Two of these a year tie the hulls of a 15 kg catamaran together and carry its equipment box.

All positions are from the bar's middle:
- The hulls' centres lie 264 to each side. Each deck is 100 wide and has threaded M5 blocks beneath it, at 252 and 268.
- A flat cover is bonded over each end, so nothing may stand above the bar there.
- The box's feet are held by M5 screws from above at 213 each side, with no access for nuts.
- A tow bar lies across the middle, held by one M4 screw from below. Its eye stands 97 ahead of the front bar, so that 200 N up on the eye pulls up on that bar's middle with 270 N.

When the boat is lifted by one hull, this bar takes 65% of the load, which is 20 N m at the foot's screw. It lives in splashing fresh or pool water.

Start from the 20 N m. Flat bar 20 × 8, less the 5 mm hole for the foot's screw, keeps 15 × 8²/6 = 160 mm³. That gives about 130 MPa, roughly half of what 6061-T6 yields at. In the middle, the tow bar's 270 N gives 35.6 N m on 165 mm³, or 216 MPa. That is the bar's highest stress, about 80% of yield, and it holds.

Flat bar needs only sawing to 552 and drilling in a jig, and it lies flat on the decks. It ends 12 past each hull's centre, which covers both hull screws. Those four holes are countersunk so that the heads sit flush under the covers.

The feet's holes take M5 threads in the bar itself, and 8 mm of metal is deep enough to need no nut. A plain 4.5 hole in the middle passes the tow bar's screw. The bar is left bare: 6061-T6 stands fresh water well, and a rinse removes pool water.

The model, in FreeCAD:

```python
"""Crossbar."""

import math

import FreeCAD as App
import Part
from FreeCAD import Vector

SIDES = (1, -1)  # port, starboard
CLEAR = {2.5: 2.9, 3: 3.4, 4: 4.5, 5: 5.5, 6: 6.6}  # clearance holes
SINK = {4: 9.0, 5: 11.3}  # countersinks for ISO 10642
HULL_X = 264
BAR_W = 20
BAR_T = 8
BAR_PAST = 12
BAR_BOLTS = (-12, 4)  # from the hull's middle, under the cap
BOX_W = 400
FOOT_HOLE = 13
BAR_L = 2 * (HULL_X + BAR_PAST)
BAR_SINKS = [(s * (HULL_X + x), 0) for s in SIDES for x in BAR_BOLTS]
BAR_TAPS = [(s * (BOX_W / 2 + FOOT_HOLE), 0) for s in SIDES]


def hole(x, y, radius):
    return Part.makeCylinder(radius, BAR_T + 2, Vector(x, y, -BAR_T - 1))


bar = Part.makeBox(BAR_L, BAR_W, BAR_T, Vector(-BAR_L / 2, -BAR_W / 2, -BAR_T))
for x, y in BAR_SINKS:
    bar = bar.cut(hole(x, y, CLEAR[5] / 2))
    sink_depth = SINK[5] / 2 / math.tan(math.radians(90 / 2))
    bar = bar.cut(Part.makeCone(SINK[5] / 2, 0, sink_depth, Vector(x, y, 0), Vector(0, 0, -1)))
for x, y in BAR_TAPS:
    bar = bar.cut(hole(x, y, 5 / 2))
bar = bar.cut(hole(0, 0, CLEAR[4] / 2))

result = bar
Part.show(result)
```
